This frame is the foot of a balance's glass draught shield. Origin: the pan's axis at the housing's deck, y rearward, mm.

Deck: flat; M3 thumb screws at (±50, −71), (±50, 75), heads 12 × 2.5. Housing ribs, 104 across and 5.4 high, stand in the middle.

Glass, all 3 thick, lower edges at z 2.5: side doors x ±87 to ±90, y −86.3 to 98.7, sliding 123 rearward and right out; front pane y −86.1 to −83.1, with 6.2 square notches at x ±77; rear pane y 87 to 90, x ±76.

Posts: feet at z 8.5, within x ±72.4 to ±86.4, y 59 to 86.5; M4 screws from below at (±80.7, 81). A 20 N shove on the roof puts up to 2.4 N m on each foot, rearward.

Floor plate: loose, 0.8 thick, underside z 5.7; sides at x ±86.3, notched to ±82.9 at y −72.6 to −57.4 for lugs on the frame; behind y 56 it steps in to ±76.2 and tapers to ±68.8 at y 84.2, clear of the posts.

Vessels enter from both sides. Ethanol cleaning. 4,000 a year.

Two doors, two fixed panes and two posts have to stand in line on one piece, so I mould the frame whole in PBT-GF30. It lies flat in the tool, and every groove opens upward.

The grooves are 3.4 mm wide at the bottom, for 3 mm glass. The glass rides on ridges about 1 mm wide and 0.6 mm high, clear of the grooves' round corners. The side grooves are open at the rear, where the doors come out. Keys in the front groove fit the pane's notches and locate it sideways.

Each post stands in a socket with a 2.5 mm floor. The shove pulls its screw with 2,400 / 5.5 = 436 N, as the post tips about its rear edge. Round the 7 mm head that is 436 / (π × 7 × 2.5) = 8 MPa in shear.

Low ribs carry the floor plate above the thumb screws' heads. Beside it the outer wall dips to the plate's top for 110 mm, so a vessel meets no higher sill there. A 132 × 128 mm opening clears the housing's ribs.

CAD program (CadQuery, mm):

```python
"""Shield frame. Here z counts from the bench: the housing's deck is at 77."""

from math import atan2, copysign, degrees, radians, tan
import cadquery as cq

SIDES = (1, -1)
GLASS = 3
ROOT = 0.8  # radius in the floors of moulded grooves and pockets, and at the roots of ribs
DECK = 77
SHIELD_X, SHIELD_Y, DOOR_X, PLAY = 92.5, (-89, 100), 87, 0.2
TRACK_Z, PLATE_Z, PLATE_T, FRAME_TOP, RIB = 79.5, 82.7, 0.8, 89, 2
GROOVE_Z = TRACK_Z - 0.6  # the glass stands on runners, clear of the grooves' round corners
DIP_Y, LUG_X, LUG_Y = (-54, 56), 83.5, (-72, -58)
FRAME_HOLES = [(s * 50, y) for s in SIDES for y in (-71, 75)]
DOOR_Y = -86.3
FRONT_PANE_Y, REAR_PANE_Y, REAR_PANE_X = DOOR_Y + PLAY, 87, 76
TRACK_X, FRONT_SLOT, REAR_SLOT = [(at - PLAY, at + GLASS + PLAY) for at in (DOOR_X, FRONT_PANE_Y, REAR_PANE_Y)]
PANE_KEY, PANE_NOTCH = 77, 6.2  # the frame's keys fit notches in the front pane's lower edge
POST_Y = (59, 86.5)
POST = [(86.4, POST_Y[0]), (86.4, POST_Y[1]), (72.4, POST_Y[1]), (72.4, 83), (78.6, POST_Y[0])]
POST_Z, POST_WALL, POST_PORT = (85.5, 324), 1.6, (80.7, 81)
SOCKET_FLOOR = 2.5


def block(xs, ys, z0, z1, draft=0.5, r=0):
    """A rectangle at z0, drawn to z1; it narrows by the draft, or widens if that is negative."""
    corners = [(xs[0], ys[0], r), (xs[1], ys[0], r), (xs[1], ys[1], r), (xs[0], ys[1], r)]
    return drawn(corners, z0, z1, draft)


def drawn(points, z0, z1, draft, grow=0.0):
    """A counterclockwise polygon, grown and drawn out with draft; a point's third number rounds that corner."""
    up = cq.Vector(0, 0, 1)
    levels = sorted([(z0, grow), (z1, grow - abs(z1 - z0) * tan(radians(draft)))])
    corners, faces, rims = [], [], ([], [])
    for i, (x, y, *r) in enumerate(points):
        at = cq.Vector(x, y, 0)
        before = cq.Vector(*points[i - 1][:2], 0)
        after = cq.Vector(*points[(i + 1) % len(points)][:2], 0)
        # outward normals of the two sides that meet here
        a = (at - before).normalized().cross(up)
        b = (after - at).normalized().cross(up)
        miter = (a + b) * (1 / (1 + a.dot(b)))
        if not r or not r[0]:
            tips = [at + miter * g + up * z for z, g in levels]
            corners.append([(tip, tip) for tip in tips])
            continue
        radius = copysign(r[0], a.cross(b).z)  # negative in an inside corner
        centre = at - miter * radius
        ends = []
        for (z, g), rim in zip(levels, rims):
            middle, reach = centre + up * z, radius + g
            start, end = middle + a * reach, middle + b * reach
            rim.append(cq.Edge.makeThreePointArc(start, middle + (a + b).normalized() * reach, end))
            ends.append((start, end))
        corners.append(ends)
        first = a if radius > 0 else b * -1
        cone = cq.Solid.makeCone(
            abs(radius + levels[0][1]),
            abs(radius + levels[1][1]),
            levels[1][0] - levels[0][0],
            centre + up * levels[0][0],
            up,
            degrees(a.getAngle(b)),
        ).rotate(centre, centre + up, degrees(atan2(first.y, first.x)))
        faces += [f for f in cone.Faces() if f.geomType() == "CONE"]
    for i, here in enumerate(corners):
        there = corners[(i + 1) % len(corners)]
        side = [here[0][1], there[0][0], there[1][0], here[1][1]]
        faces.append(cq.Face.makeFromWires(cq.Wire.makePolygon(side, close=True)))
        for k, rim in enumerate(rims):
            rim.append(cq.Edge.makeLine(here[k][1], there[k][0]))
    faces += [cq.Face.makeFromWires(cq.Wire.assembleEdges(rim)) for rim in rims]
    return cq.Workplane(obj=cq.Solid.makeSolid(cq.Shell.makeShell(faces)))


def hollow(tool, floor="<Z", root=ROOT):
    """A core whose end is rounded."""
    return tool.faces(floor).edges().fillet(root)


def post_outline(grow=0.0):
    """The post's corners, rounded to suit an outline that is grown."""
    return [(x, y, max(1.2, 0.6 - grow)) for x, y in POST]


def runner(xs, ys):
    """A low ridge along the middle of a groove."""
    return block(*[(a + 1.15, b - 1.15) for a, b in (xs, ys)], GROOVE_Z, TRACK_Z, 10)


def make_shield_frame():
    """The right half, mirrored."""
    rear, (inner, outer), seat, wall = SHIELD_Y[1], TRACK_X, TRACK_X[0] - RIB, REAR_SLOT[0] - RIB
    nose, back = POST_Y[0] - 2.4, rear - 2.4
    well = [(-5, FRONT_SLOT[1] + RIB), (seat, FRONT_SLOT[1] + RIB, 1), (seat, nose, 1), (POST[4][0] - 1.9, nose, 3.6), (POST[3][0] - 3, wall, 1), (-5, wall)]  # round the post's pedestal
    bay = [(-5, REAR_SLOT[1] + RIB), (REAR_PANE_X + 2.5, REAR_SLOT[1] + RIB, 1), (REAR_PANE_X + 2.5, POST_Y[1] + 2.3, 1), (seat, POST_Y[1] + 2.3, 1), (seat, back, 1), (-5, back)]
    groove = [(-5, DOOR_Y), (outer, DOOR_Y), (outer, rear + 3), (inner, rear + 3), (inner, FRONT_SLOT[1], 0.5), (-5, FRONT_SLOT[1])]  # the door leaves at the rear

    frame = block((-SHIELD_X, SHIELD_X), SHIELD_Y, DECK, FRAME_TOP, 1, 2.5)
    for outline, floor in ((well, TRACK_Z), (bay, TRACK_Z), (groove, GROOVE_Z)):
        frame = frame.cut(hollow(drawn(outline, floor, FRAME_TOP, -0.5)))
    frame = frame.cut(hollow(block((-5, REAR_PANE_X + 0.5), REAR_SLOT, GROOVE_Z, FRAME_TOP, -0.5)))
    frame = (
        frame.union(runner(TRACK_X, (DOOR_Y + 1, rear)))
        .union(runner((-4, inner), FRONT_SLOT))
        .union(runner((-4, REAR_PANE_X), REAR_SLOT))
    )
    floors = frame.faces("|Z").filter(lambda f: abs(f.Center().z - GROOVE_Z) < 0.01).vals()
    roots = [e for floor in floors for wire in floor.innerWires() for e in wire.Edges()]
    frame = frame.newObject(roots).fillet(ROOT / 2)

    frame = frame.cut(block((-66, 66), (-62, 66), DECK, TRACK_Z, -1, 8))
    frame = frame.cut(block((outer - 1, SHIELD_X + 1), DIP_Y, PLATE_Z + PLATE_T, FRAME_TOP, -3))
    frame = frame.cut(block((-5, inner + 1), (FRONT_SLOT[1] - 1, nose - 0.3), PLATE_Z, FRAME_TOP, -0.5))  # seats of the floor plate
    frame = frame.union(block((LUG_X, inner - 0.1), LUG_Y, TRACK_Z, FRAME_TOP - 1.5, 1, 1))

    # the pane's key crosses the front pane's groove
    half = PANE_NOTCH / 2 - PLAY
    frame = frame.union(block((PANE_KEY - half, PANE_KEY + half), (FRONT_SLOT[0] - 0.5, FRONT_SLOT[1] + 0.5), GROOVE_Z, TRACK_Z + GLASS))

    # the post's socket opens into the door's track
    frame = frame.cut(drawn(post_outline(0.25), FRAME_TOP, POST_Z[0], 0.5, 0.25))
    frame = frame.cut(block((TRACK_X[0] - 0.6, DOOR_X), (POST_Y[0] + 0.4, POST_Y[1] - 0.4), POST_Z[0], FRAME_TOP, -0.5))
    frame = frame.cut(block((POST[2][0] + 0.4, REAR_PANE_X + 0.3), (POST_Y[1] - 0.5, REAR_PANE_Y), POST_Z[0], FRAME_TOP, -0.5))

    under = POST_Z[0] - SOCKET_FLOOR
    frame = frame.cut(hollow(drawn(post_outline(-POST_WALL), under, DECK, -0.5, -POST_WALL), ">Z", 0.5))
    mouth = 7.6 / 2 + (under - DECK) * tan(radians(0.5))
    frame = frame.cut(cq.Workplane(obj=cq.Solid.makeCone(mouth, 7.6 / 2, under - DECK, cq.Vector(*POST_PORT, DECK))))
    frame = frame.cut(cq.Workplane("XY", origin=(*POST_PORT, DECK)).circle(4.5 / 2).extrude(POST_Z[0] - DECK))
    frame = frame.cut(cq.Workplane("XY", origin=(0, 0, DECK)).pushPoints(FRAME_HOLES).circle(3.4 / 2).extrude(TRACK_Z - DECK))

    left = cq.Workplane("XY").box(100, 300, 100).translate((-50, 0, DECK))
    return frame.cut(left).mirror("YZ", union=True)


result = make_shield_frame()
```
